In a pneumatic swivel drive, two of these pins stand opposite each other in the cylinder's walls. Each carries a roller that keeps a sliding sleeve from turning. Measured outwards from the drive's axis, the roller (3 mm bore, 2.4 mm long) lies at 9.6 to 12.0 mm. It runs in a blind slot in the sleeve, whose floor at 9.4 mm keeps it on the pin. The housing's hole is 6 mm across from the cylinder wall at 12.5 to a step at 17.5, where it opens to 6.8 mm over the last 1.1 mm. It is 8 mm across from there to the outer face at 21. A retaining ring in that hole has its inner face at 19.45. The roller's side load is 52 N, or 104 N if one pin carries it all. Air at 8 bar must not escape past the pin, and it must come out from outside for service. The drive is built 800 times a year, which takes 1,600 pins.

Three diameters follow the hole: a 2.96 mm journal for the roller, a 5.96 mm nose and a 7.96 mm head that seats on the step at 17.5 mm. The retaining ring has to hold only the air's push, 28.3 mm² × 0.8 MPa = 22.6 N.

The journal is 2.5 mm long, 0.1 mm more than the roller. At 104 N, 1.25 mm from the shoulder, it bends with 51 MPa, so wear matters more than strength. I turn the pin from 16MnCr5, then case-harden and grind the journal.

An O-ring groove, 1.3 mm wide with a 4.4 mm root, lies on the nose 14.25 mm from the axis, in the straight part of the hole. On this smaller diameter the ring passes clear of the retaining ring's groove. An M3 thread in the outer end takes a puller.

CAD program (FreeCAD, mm):

```python
"""Cam pin. Holds a roller in the sliding sleeve's slot; the thread in its outer end takes a puller.

Z runs outwards from the pin's inner end, which lies 9.55 mm from the drive's axis."""

import math
import FreeCAD as App
import Part
from FreeCAD import Vector

PLAY = 0.04  # of a running or slip fit; it comes off the shaft
LEAD = 0.3  # lead-in chamfer
DRILL_POINT = 140
PITCH = {2.5: 0.45, 3: 0.5, 4: 0.7, 5: 0.8, 12: 1, 14: 1, 20: 1}
STILL = {1: (0.8, 1.3), 1.5: (1.2, 2)}  # O-ring cord: depth and width of its groove, for a squeeze of 20%
PIN_BORE = 8
PIN_NOSE = 6
PIN_SEAT_X = 17.5
CLIP_X = 19.4
ROLLER_BORE = 3
ROLLER_W = 2.4
ROLLER_X = 9.55
PULLER, PULLER_DEPTH = 3, 3.3


def tapped(d, depth):
    """The steps of a blind tapped hole."""
    return (d, depth), (d - PITCH[d], depth + 2 * PITCH[d])


def chamfered(profile):
    """The corners (diameter, z) of a turned profile; a third number chamfers that corner."""
    corners = []
    for k, (d, z, *edge) in enumerate(profile):
        if not edge:
            corners.append((d, z))
            continue
        for other in (profile[k - 1], profile[(k + 1) % len(profile)]):
            part = edge[0] / math.hypot((other[0] - d) / 2, other[1] - z)
            corners.append((d + (other[0] - d) * part, z + (other[1] - z) * part))
    return corners


def section(profile):
    """The half section of a turned profile."""
    points = [Vector(d / 2, 0, z) for d, z in chamfered(profile)]
    return Part.Face(Part.makePolygon(points + points[:1]))


def turned(profile):
    """The solid of a turned profile, round Z."""
    body = section(profile).revolve(Vector(0, 0, 0), Vector(0, 0, 1), 360)
    return Part.makeSolid(body.Shells[0])


def outer_gland(bore, groove, z):
    """Root diameter, start and end of an O-ring's groove on a piston."""
    depth, width = groove
    return bore - 2 * depth, z - width / 2, z + width / 2


def drilled(*steps):
    """A stepped hole down from the origin: (diameter, depth) of each step."""
    profile, top = [(0, 0)], 0
    for d, depth in steps:
        profile += [(d, -top), (d, -depth)]
        top = depth
    tip = steps[-1][0] / 2 / math.tan(math.radians(DRILL_POINT / 2))
    return turned(profile + [(0, -top - tip)])


def groove(d, root, start, end):
    """A groove round Z, from a face of diameter d to its root."""
    return turned([(d, start), (root, start), (root, end), (d, end)])


PIN_L, PIN_SHOULDER, JOURNAL_L = CLIP_X + 0.05 - ROLLER_X, PIN_SEAT_X - ROLLER_X, ROLLER_W + 0.1
PIN_OUTSIDE = [(ROLLER_BORE - PLAY, 0, 0.2), (ROLLER_BORE - PLAY, JOURNAL_L), (PIN_NOSE - PLAY, JOURNAL_L, LEAD), (PIN_NOSE - PLAY, PIN_SHOULDER),
               (PIN_BORE - PLAY, PIN_SHOULDER, 0.15), (PIN_BORE - PLAY, PIN_L)]
PIN_SEAL_Z = 4.7
PIN_GLAND = outer_gland(PIN_NOSE, STILL[1], PIN_SEAL_Z)

pin = turned([(0, 0)] + PIN_OUTSIDE + [(0, PIN_L)])
pin = pin.cut(groove(PIN_BORE, *PIN_GLAND))
pin = pin.cut(drilled(*tapped(PULLER, PULLER_DEPTH)).translated(Vector(0, 0, PIN_L)))

result = pin
Part.show(result)
```
